- Lower housing of a small radar on a spraying drone. It carries the radar module and its plastic dome, and takes away 10 W of heat.
- Datum: the flat mounting face, with the radar's axis upright on it.
- Mounting: three M3 screws from below on a 29 mm radius, through panels of 2.2 or 3.5 mm. One radar stands in a round pocket 81 mm wide at its floor.
- Module: 62 mm flange, 8 mm above the datum, with two M3 screws 50 mm apart. A 14 mm socket hangs 6 mm below the flange; its cable leaves downward.
- A foam ring, 36 mm across, seals between floor and flange and needs a gap of 5.8 mm.
- Dome: 77 mm outside, 1.8 mm wall, foot 68 mm above the datum.
- Spray, dust and rain. All five M3 screws come with a locking and sealing patch on their threads.
- 40,000 a year.

Ten watts in a closed can call for metal, so the base is an A380 die casting whose wall sheds the heat.

It is a cup 71 mm high, 77 mm across at the foot and 80 mm at the rim, which is its draft and also clears the pocket. The wall grows from about 2.7 mm near the floor to 3.1 mm under the rim. There a recess of 77.2 mm, 3 mm deep, takes the dome's foot on a ledge as wide as the dome's wall, ready for adhesive.

The floor is 2.2 mm thick, which leaves the foam ring its 5.8 mm under the flange. An 18 mm hole in the middle lets the cable plug in from below.

Five bosses give the M3 screws their threads. Their holes run right through into the can, outside the foam ring, so the patches on the screws must keep the water out there. The two for the module end at 8 mm and carry its flange. The three mounting bosses end 1 mm lower, so the flange rests on its own two only.

The part in CadQuery (millimetres):

```python
"""Radar base."""

import math
import cadquery as cq


def tan(degrees):
    return math.tan(math.radians(degrees))


def ring_of(radius, count, start=0):
    angles = [math.radians(start + 360 * k / count) for k in range(count)]
    return [(radius * math.cos(a), radius * math.sin(a)) for a in angles]


RADAR_D = 77
RADAR_BASE_D = 80
RADAR_BASE_H = 71
RADAR_SCREWS, CORE_SCREWS = ring_of(29, 3, 90), ring_of(25, 2)


def peg(at, d, length, draft=0):
    """A round boss that starts at d and narrows by the draft."""
    return cq.Solid.makeCone(d / 2, d / 2 - length * tan(draft), length, cq.Vector(*at))


def turned(profile):
    """A revolve of (radius, z) points."""
    return cq.Workplane("XZ").polyline(profile).close().revolve(360, (0, 0, 0), (0, 1, 0))


CORE_SEAT, RADAR_FLOOR = 8, 2.2

r, top, lip = RADAR_BASE_D / 2, RADAR_BASE_H, RADAR_D / 2 + 0.1
piece = turned([(9, 0), (r - 1.6, 0), (r, top), (lip + 0.1, top), (lip, top - 3), (r - 3.2, top - 3), (r - 4.2, 3.4), (r - 5.4, RADAR_FLOOR), (9.1, RADAR_FLOOR)])

for x, y in RADAR_SCREWS:
    piece = piece.union(peg((x, y, 1), 7.4, CORE_SEAT - 2, draft=3))
for x, y in CORE_SCREWS:
    piece = piece.union(peg((x, y, 1), 7.4, CORE_SEAT - 1, draft=3))

# M3 threads, right through the bosses
holes = cq.Workplane("XY").pushPoints([*RADAR_SCREWS, *CORE_SCREWS]).circle(3 / 2).extrude(9)

result = piece.cut(holes)
```
